A dry vane vacuum pump carries its rotor on this shaft, at 1,440 rpm and 26.5 N m. Positions in mm along the axis, from the chamber's service end toward the motor; the chamber ends at 240.
- Iron rotor from 0.3 to 239.9: bore 41 as far as 50.3, then 42, and a recess 49 across in the last 8. It must not shift endwise.
- Roller bearing's inner ring: bore 30, from −29 to −13; it stays on when the shield comes off.
- Ball bearing: bore 30, from 253.2 to 277, behind a 1 mm shim.
- Dry PTFE seals on 40 mm: −11 to −4 and 244 to 251.
- Fan hub: bore 28, from 277 to 335, key 8 × 7 × 50. It clamps the ball bearing's inner ring.
- Vacuum pushes the rotor sideways with 2.3 kN.
- Make 2,000 a year.

Rotor, bearings and seals need one common axis, so I turn the shaft from a single bar of C45, mill the keyway, harden it by induction and grind its ends. The PTFE lips run dry on the 40 mm lands and need that surface. Grinding to one axis takes a centre at each end. A grinding centre can't seat true on the plain edge of a tapped hole, so the M12 hole at the motor end opens with a 60° countersink 16 mm across. It meets the thread about 3.5 mm down, and the thread runs on to 24 mm.

The rotor is shrunk on two seats, 41.04 and 42.04 mm, each 0.04 mm over its bore. The 42 mm bore passes the first seat with almost 1 mm to spare, so the hot rotor drops freely until it meets the 48 mm shoulder. Between the seats the shaft is relieved to 40.5 mm.

The bearing's journal stops at 276 and the shaft at 333, each short of the part it carries. A screw in the M12 end thread therefore pulls the hub hard onto the inner ring. A round groove at −30 takes a snap ring before the roller bearing.

Torque is no problem: even a 24 mm core at the keyway sees 16 × 26,500 / (π × 24³), about 10 MPa.

The model, in build123d:

```python
"""Shaft."""

from math import radians, tan
from build123d import *

G1, G1_5, VALVE_THREAD = 33.25, 47.8, 52  # major diameters of ISO 228 G1 and G1 1/2, and of M52 x 1.5
PITCH = {4: 0.7, 5: 0.8, 6: 1, 8: 1.25, 12: 1.75, VALVE_THREAD: 1.5, G1: 2.309, G1_5: 2.309}
CORE = {4: 3.3, 5: 4.2, 6: 5, 8: 6.8, 12: 10.2, VALVE_THREAD: 50.4, G1: 30.75, G1_5: 45.25}
KEY_W = 8
KEY_H = 7
KEY_L = 50
KEY_SUNK = 4
SLIP = 0.02  # off shafts and keys that slide into a hub
DRAFT = 1
CYL_L = 240
HUB_H = 29
DRIVE_HUB_H = 37
SEAL_IN = 40
BEARING_IN = 30
BEARING_W = 23.8
SHIM_T = 1
ROLLER_W = 16
END_GAP = 0.1
ROTOR_BORES, SHRINK_FIT, SHOULDER_D, SHOULDER_L = (41, 42), 0.04, 48, 8  # stepped seats: the hot rotor drops freely to the shoulder
SHAFT_D, JOURNAL, SEAT_L = 28, BEARING_IN + 0.01, 50
SHAFT_FROM, SHAFT_TO, KEY_AT, CENTRE, END_TAP = -HUB_H - 5, 333, 304, 4, 24
END_MOUTH = 16  # 60 degree countersink at the end thread, the second centre for grinding
SNAP_WIRE = 2
SNAP_AT = -HUB_H - 1


def slope(length, angle=DRAFT):
    return length * tan(radians(angle))


def turned(*points):
    with BuildPart() as solid:
        with BuildSketch(Plane.XZ):
            Polygon(*points, align=None)
        revolve(axis=Axis.Z)
    return solid.part


def tube(inside, outside, z0, z1):
    return turned((inside / 2, z0), (outside / 2, z0), (outside / 2, z1), (inside / 2, z1))


def put(solid, places, mode=Mode.ADD):
    add([place * solid for place in places], mode=mode)


def cut(*solids):
    add(solids, mode=Mode.SUBTRACT)


def bore(places, d, depth):
    put(tube(0, d, -depth, 0), places, Mode.SUBTRACT)


def drill(places, d, depth):
    put(turned((0, 0), (d / 2, 0), (d / 2, -depth), (0, -depth - slope(d / 2, 20))), places, Mode.SUBTRACT)


def tap(places, size, depth):
    drill(places, CORE[size], depth + 3 * PITCH[size])
    bore(places, size, depth)


def bearing_seat(drive):
    """The heights of a bearing's two faces over its shield's running face."""
    return (DRIVE_HUB_H - BEARING_W, DRIVE_HUB_H) if drive else (HUB_H - ROLLER_W, HUB_H)


def shaft_steps():
    """Diameter and far end of each step, from the service end."""
    first, second = (d + SHRINK_FIT for d in ROTOR_BORES)
    web, top = bearing_seat(drive=True)
    return [(JOURNAL, ROLLER_W - HUB_H), (SEAL_IN, 1), (first, SEAT_L), (ROTOR_BORES[0] - 0.5, CYL_L - SEAT_L), (second, CYL_L - END_GAP - SHOULDER_L),
            (SHOULDER_D, CYL_L - 1), (SEAL_IN, CYL_L + web - SHIM_T), (JOURNAL, CYL_L + top - 1), (SHAFT_D - SLIP, SHAFT_TO)]


def shaft_profile(chamfer=0.5):
    steps = shaft_steps()
    points = [(JOURNAL / 2 - chamfer, SHAFT_FROM), (JOURNAL / 2, SHAFT_FROM + chamfer)]
    for (d, z), (then, _) in zip(steps, steps[1:]):
        small, large, way = min(d, then) / 2, max(d, then) / 2, 1 if then > d else -1
        shoulder = [(large - chamfer, z)] if large - small > 1.2 * chamfer else []
        points += [(small, z), *shoulder, (large, z + way * 2 * chamfer)][::way]
    return points + [(small, SHAFT_TO - chamfer), (small - chamfer, SHAFT_TO)]


with BuildPart() as shaft:
    add(turned((0, SHAFT_FROM + CENTRE), (slope(CENTRE, 30), SHAFT_FROM), *shaft_profile(), (0, SHAFT_TO)))
    with BuildSketch(Plane.YZ.offset(SHAFT_D / 2 - KEY_SUNK)), Locations((0, KEY_AT)):
        SlotOverall(KEY_L, KEY_W, rotation=90)
    extrude(amount=KEY_H, mode=Mode.SUBTRACT)
    cut(Pos(Z=SNAP_AT) * Torus(BEARING_IN / 2 + 0.1, SNAP_WIRE / 2 + 0.1))
    tap([Pos(0, 0, SHAFT_TO)], 12, END_TAP)
    cut(turned((0, SHAFT_TO), (END_MOUTH / 2, SHAFT_TO), (0, SHAFT_TO - slope(END_MOUTH / 2, 60))))

result = shaft.part
```
